- Closes the bay in a gripper's metal housing where the motor controller sits, and keeps chips and fingers off the board.
- Positions are (y, z): y from the housing's centre line, z from the gripper's fingertips.
- Housing face: 26 mm wide. The bay is 21 mm wide, from z = 79 up to the top at z = 136, where a plate crosses.
- Spacers from the board end flush with this face, with M2 screws at (7.3, 118.2) and (-7.3, 82.6).
- Two lamps at (±2.9, 93.8). Clear rods 3.3 mm thick bring their light outward, start 1.4 mm off the housing's face, and must not slip inward.
- Force switch at (0, 103), reached with a small screwdriver; a 5 mm plug will shut the opening.
- Cable plug, 7.6 x 2.7 mm, at (-3.4, 117.6), inserted from outside.
- Dry indoor air, no load. 1,500 a year.

Everything here lies in one plane, so the part is a flat sheet: 1 mm stainless 304, laser-cut with all its openings and deburred. It needs no bends and no coating.

It is as wide as the housing, 26 mm, so it rests on 2.5 mm of wall on each side of the bay and overlaps the lower edge by the same amount. It stops 0.2 mm short of the plate at the top. The two screws have 2.4 mm holes and clamp it on the spacers.

The lamp holes are 3.0 mm. Light passes, but the 3.3 mm rods cannot, so the lid is their inner stop, 0.4 mm away. The switch hole is 5 mm, enough for a small screwdriver, and its edge holds the plug. The cable opening is 9 x 4.2 mm, which leaves about 0.7 mm round the connector so that it can be plugged in after the lid is on.

The model, in FreeCAD:

```python
"""Controller lid. Flat: x and y are the product's y and z."""

import FreeCAD as App
import Part
from FreeCAD import Vector

LAMP_Y = 2.9
LAMP_Z = 93.8
PIPE_D = 3.5
CORE_HALF, CORE_Z = (20, 13), (48.8, 136)
CONTROLLER_SCREWS = [(7.3, 118.2), (-7.3, 82.6)]
LID_T = 1
LID_Z = 76.5
SWITCH_Z = 103
PLUG_D = 5
LINK_AT = (-3.4, 117.6)
CLEARANCE = {2: 2.4, 2.5: 2.9, 3: 3.4, 4: 4.5, 5: 5.5}
SIDES = (-1, 1)


def rounded_plate(x, y, width, height, radius):
    """Plate of the lid's thickness with rounded corners; x and y are its low corner."""
    plate = Part.makeBox(width, height, LID_T, Vector(x, y, 0))
    corners = [e for e in plate.Edges if e.BoundBox.ZLength > LID_T / 2]
    return plate.makeFillet(radius, corners)


def hole(x, y, radius):
    return Part.makeCylinder(radius, LID_T, Vector(x, y, 0))


lid = rounded_plate(-CORE_HALF[1], LID_Z, 2 * CORE_HALF[1], CORE_Z[1] - 0.2 - LID_Z, 1)

cuts = [hole(x, y, CLEARANCE[2] / 2) for x, y in CONTROLLER_SCREWS]
cuts += [hole(s * LAMP_Y, LAMP_Z, PIPE_D / 2 - 0.25) for s in SIDES]
cuts.append(hole(0, SWITCH_Z, PLUG_D / 2))
cuts.append(rounded_plate(LINK_AT[0] - 9 / 2, LINK_AT[1] - 4.2 / 2, 9, 4.2, 0.6))

result = lid.cut(cuts)
Part.show(result)
```
